The stand of a brick-built robot hand needs a cover over its beams, 60,000 a year. From the cover's front left corner, six studs stand up under it at x = 12 and 36 mm, y = 4, 28 and 44 mm; they are 4.8 mm in diameter and 1.7 mm high. Other covers begin at x = 0 and x = 48 mm, and a fixed frame begins 48.3 mm behind the front edge. On top, two nameplate supports need studs at x = 12 and 36 mm, y = 12 mm, and owners should be able to add bricks of their own over the front 32 mm. Pressing a brick on takes about 10 N a stud. The cover has to come off again by hand.

A standard 3.2 mm plate of 6 x 6 grid units does this. It measures 47.8 mm each way, so 0.1 mm stays free at each edge. The front four rows carry 24 studs, which include the nameplate's two; the last two rows are smooth.

Underneath it is hollow: a 1.1 mm top, walls of about 1.5 mm and 25 tubes with 1 mm walls. A stud is held between these along narrow lines, 0.05 mm tight. The thin walls give, so the grip survives some scatter and the plate still lifts off. The 2.1 mm cavity clears the 1.7 mm studs.

It is ABS, moulded with the parting at the underside, so studs and cavity both release straight and no slides are needed.

The part in CadQuery (millimetres):

```python
"""Stand plate."""

from math import sqrt
import cadquery as cq

U = 8.0  # grid pitch
STUD_D, STUD_H, PLATE_H = 4.8, 1.7, 3.2  # standard stud and plate
PLATE_GRIP = 0.05  # a plate's thin walls and tubes touch a stud only along lines, and give
PLATE_WALL, PLATE_TOP, SEAM = 1.5 + PLATE_GRIP / 2, 1.1, 0.1
SOCKET_D = STUD_D - PLATE_GRIP
LEAD_IN = 0.4

TUBE_D = U * sqrt(2) - SOCKET_D

outline = 6 * U
studded = 6, 4

side = outline - 2 * SEAM
inside = side - 2 * PLATE_WALL
middle = (outline / 2, outline / 2, 0)

plate = cq.Workplane("XY", origin=middle).box(side, side, PLATE_H, centered=(True, True, False))

# the hollow underneath, around and within the tubes
hollow = (
    cq.Workplane("XY", origin=middle)
    .rect(inside, inside)
    .rarray(U, U, 5, 5)
    .circle(TUBE_D / 2)
    .extrude(PLATE_H - PLATE_TOP)
)
bores = (
    cq.Workplane("XY", origin=middle)
    .rarray(U, U, 5, 5)
    .circle(TUBE_D / 2 - 1)
    .extrude(PLATE_H - PLATE_TOP)
)

studs = (
    cq.Workplane("XY", origin=(studded[0] * U / 2, studded[1] * U / 2, PLATE_H))
    .rarray(U, U, *studded)
    .circle(STUD_D / 2)
    .extrude(STUD_H)
)

result = (
    plate.cut(hollow)
    .cut(bores)
    .union(studs)
    .faces(">Z")
    .edges()
    .chamfer(LEAD_IN / 2)
)
```
